The crossbeam of a gantry router carries the cutting head. Datum: the middle of its length and height, and of the uprights' width; x along, v forward, h up.

- Ends: steel uprights at x = ±645. M8 screws come through them at (v, h) = (-7, ±83) and (32, ±51), and 6 mm dowels at (-5, ±42).
- Two size 20 rails, 1,260 long, with bases at v = 44, h = ±78, and M5 screws every 60.
- A ball screw at v = 40, h = 0. Its motor bracket, 60 wide, stands on v = 8 near the right end. Its nut housing, within h = ±32, reaches back to v = 16 along the whole stroke; from v = 48 forward, two ears widen it to h = ±54.
- Rails and bracket must be parallel.
- Load: 200 N horizontally, anywhere along the beam, 229 below the datum; bending at most 0.1 mm.
- A cable chain runs behind v = -26; a bracket passes over at h = 104.
- Also screwed to the beam: on the front, four M6 end stops for the housing's ears, at x = ±487, h = ±46; on the back, the chain's tray, M5 at x = 0 and ±527, h = -22; on top, at v = 10, a 1 mm cover for top and back, M4 at x = ±180 and ±535, and a home switch's flag, M4 at x = -432 and -416.
- The back shares 22 holes of 4.5 mm with the cover, at h = 53 to 66; nothing on this machine is fixed in them.
- It is accelerated with the gantry, so mass counts.
- 300 a year.

The load bends the beam forward and twists it, so it needs closed chambers, yet the screw must lie between the rails. An extrusion gives both in one piece: 6063-T6, 1,290 long, 188 high and 64 deep, with two large chambers behind the rails and a flat one behind an 80 mm recess.

With 8 mm walls at the back, top and bottom, the second moment is about 2.4 million mm⁴. That gives 0.05 mm at mid-span under 200 N, simply supported. The mass is about 20 kg.

The chambers have 11 mm bosses in two corners, where the M8 end threads run 18 mm deep into solid metal. The dowel holes lie in the 12 mm webs between the chambers.

Extruded faces are not straight enough for rails. Both rail grooves and the bracket's seat are milled 2 mm deep in one set-up, 0.05 mm wider than what lies in them. That leaves 10 mm of metal under them for M5 threads.

The 22 holes in the back hold nothing, yet with those in the cover they come to 13,200 a year to drill. Unless the buyer has a use for them, they should be left out of both parts.

The model, in CadQuery:

```python
"""Beam. The seats of both rails and of the screw's bracket are milled in one set-up."""

import cadquery as cq

BOTH = (-1, 1)
PITCH = {6: 1, 8: 1.25}
DOWEL_SLIP = 6.02
SHOULDER, SEAT_PLAY = 2, 0.05  # the milled edges that locate a rail, and a seat's width over what lies in it
GUIDE_PITCH = 60
GUIDE_WIDTH, GUIDE_TOP = 20, 30
MOTOR_SHAFT_L = 21
DRIVE_JOURNAL_L, DRIVE_END_L, DRIVE_GAP = 40, 20, 4
DRIVE_WIDTH, DRIVE_WINDOW = 60, 35
DRIVE_BOLTS = (-31, -56)
CORNER_R = 6.5
FRAME_W = 1220
SIDE_X = FRAME_W / 2
RAIL_PAD_T = 5
COVER_SCREWS = (-535, -180, 180, 535)
UPRIGHT_X = SIDE_X + RAIL_PAD_T + GUIDE_TOP
HEIGHT, REAR, FLOOR, LAND, RECESS, WALL, SEAT = 188, -18, 8, 44, 80, 8, 10  # floor and land are milled seats
BEAM_FACE = LAND + SHOULDER
BACK_HOLE_D, BACK_HOLE_COUNT, BACK_HOLE_H = 4.5, 18, 57  # in the beam's back
BACK_HOLE_PAIRS, BACK_HOLE_PITCH = ((553, 53), (582, 66)), 16
BEAM_BOLTS = [(v, s * h) for v, h in ((-7, 83), (32, 51)) for s in BOTH]
BEAM_DOWELS = [(-5, s * 42) for s in BOTH]
X_RAIL_H = 78
X_RAIL_HOLES = 21
X_SHOULDER, X_SEAT_L, X_STOP = 537, 100, (487, 46)
X_FLAG_AT = (-424, 1)
X_FLAG_SCREWS = ((-8, 9), (8, 9))
BEAM_COVER_V = 10
X_TRAY_SCREW_H, X_TRAY_SCREWS = -22, (-527, 0, 527)


def drilled(plane, offset, points, d, depth):
    return cq.Workplane(plane).workplane(offset=offset).pushPoints(points).circle(d / 2).extrude(-depth)


def reamed(points, d, depth):
    """Blind dowel holes in the beam's end, which end in the drill's point."""
    holes = drilled("YZ", UPRIGHT_X, points, d, depth)
    for v, h in points:
        holes = holes.union(
            cq.Solid.makeCone(d / 2, 0, 0.3 * d, cq.Vector(UPRIGHT_X - depth, v, h), cq.Vector(-1, 0, 0))
        )
    return holes


def tapped(plane, offset, points, m, depth):
    """Blind threads, drilled three pitches deeper."""
    core = drilled(plane, offset, points, round(m - PITCH[m], 1), depth + 3 * PITCH[m])
    return drilled(plane, offset, points, m, depth).union(core)


def rail_holes(count):
    return [GUIDE_PITCH * (k - (count - 1) / 2) for k in range(count)]


def beam_profile():
    """Three chambers, two lands for the rails, and a recess for the screw."""
    top, recess = HEIGHT / 2, RECESS / 2
    edge = [(FLOOR + SHOULDER, recess), (BEAM_FACE, recess), (BEAM_FACE, top), (REAR, top)]
    rear, front, low, high, boss = REAR + WALL, LAND - SEAT, recess + WALL, top - WALL, 11
    chamber = [(rear, low), (front - boss, low), (front - boss, low + boss), (front, low + boss),
               (front, high), (rear + boss, high), (rear + boss, high - boss), (rear, high - boss)]
    body = (
        cq.Workplane("YZ")
        .polyline(edge + [(v, -h) for v, h in edge[::-1]])
        .close()
        .extrude(UPRIGHT_X, both=True)
    )
    upper = cq.Workplane("YZ").polyline(chamber).close().extrude(UPRIGHT_X, both=True).edges("|X").fillet(2)
    middle = (
        cq.Workplane("YZ")
        .center((rear + FLOOR - SEAT) / 2, 0)
        .rect(FLOOR - SEAT - rear, RECESS - WALL)
        .extrude(UPRIGHT_X, both=True)
        .edges("|X")
        .fillet(2)
    )
    return body.cut(upper).cut(upper.mirror("XY")).cut(middle)


# points on the front are (z, x), on the back (x, z)
RAIL_BOLTS = [(s * X_RAIL_H, x) for s in BOTH for x in rail_holes(X_RAIL_HOLES)]
BRACKET_BOLTS = [(s * (DRIVE_WIDTH + DRIVE_WINDOW) / 4, X_SHOULDER - z) for s in BOTH for z in DRIVE_BOLTS]
X_STOPS = [(j * X_STOP[1], i * X_STOP[0]) for i in BOTH for j in BOTH]
X_SEAT_X = X_SHOULDER + (DRIVE_JOURNAL_L + DRIVE_END_L + DRIVE_GAP + MOTOR_SHAFT_L) / 2
BACK_HOLES = ([(x, BACK_HOLE_H) for x in rail_holes(BACK_HOLE_COUNT)]
              + [(x + s * BACK_HOLE_PITCH / 2, h) for x, h in BACK_HOLE_PAIRS for s in BOTH])
X_FLAG_HOLES = [(X_FLAG_AT[0] + x, X_FLAG_AT[1] + y) for x, y in X_FLAG_SCREWS]
BEAM_COVER_HOLES = [(x, BEAM_COVER_V) for x in COVER_SCREWS]
X_TRAY_HOLES = [(x, X_TRAY_SCREW_H) for x in X_TRAY_SCREWS]

# Milled channels along x, whose sides locate the rails
rail_seats = (
    cq.Workplane("ZX")
    .workplane(offset=LAND)
    .pushPoints([(s * X_RAIL_H, 0) for s in BOTH])
    .rect(GUIDE_WIDTH + SEAT_PLAY, 2 * UPRIGHT_X)
    .extrude(SHOULDER)
)
bracket_seat = (
    cq.Workplane("ZX")
    .workplane(offset=FLOOR)
    .center(0, X_SEAT_X)
    .rect(DRIVE_WIDTH + SEAT_PLAY, X_SEAT_L)
    .extrude(SHOULDER)
    .edges("|Y")
    .fillet(CORNER_R)
)
end_bolts = tapped("YZ", UPRIGHT_X, BEAM_BOLTS, 8, 18)
end_dowels = reamed(BEAM_DOWELS, DOWEL_SLIP, 12)

beam = (
    beam_profile()
    .cut(rail_seats)
    .cut(bracket_seat)
    .cut(drilled("XZ", -REAR, BACK_HOLES, BACK_HOLE_D, WALL))
    .cut(drilled("ZX", LAND, RAIL_BOLTS, 5, SEAT))  # M5
    .cut(drilled("ZX", FLOOR, BRACKET_BOLTS, 5, SEAT))  # M5
    .cut(drilled("XZ", -REAR, X_TRAY_HOLES, 5, WALL))  # M5
    .cut(drilled("XY", HEIGHT / 2, X_FLAG_HOLES + BEAM_COVER_HOLES, 4, WALL))  # M4
    .cut(tapped("ZX", BEAM_FACE, X_STOPS, 6, 12))
    .cut(end_bolts)
    .cut(end_bolts.mirror("YZ"))
    .cut(end_dowels)
    .cut(end_dowels.mirror("YZ"))
)

result = beam
```
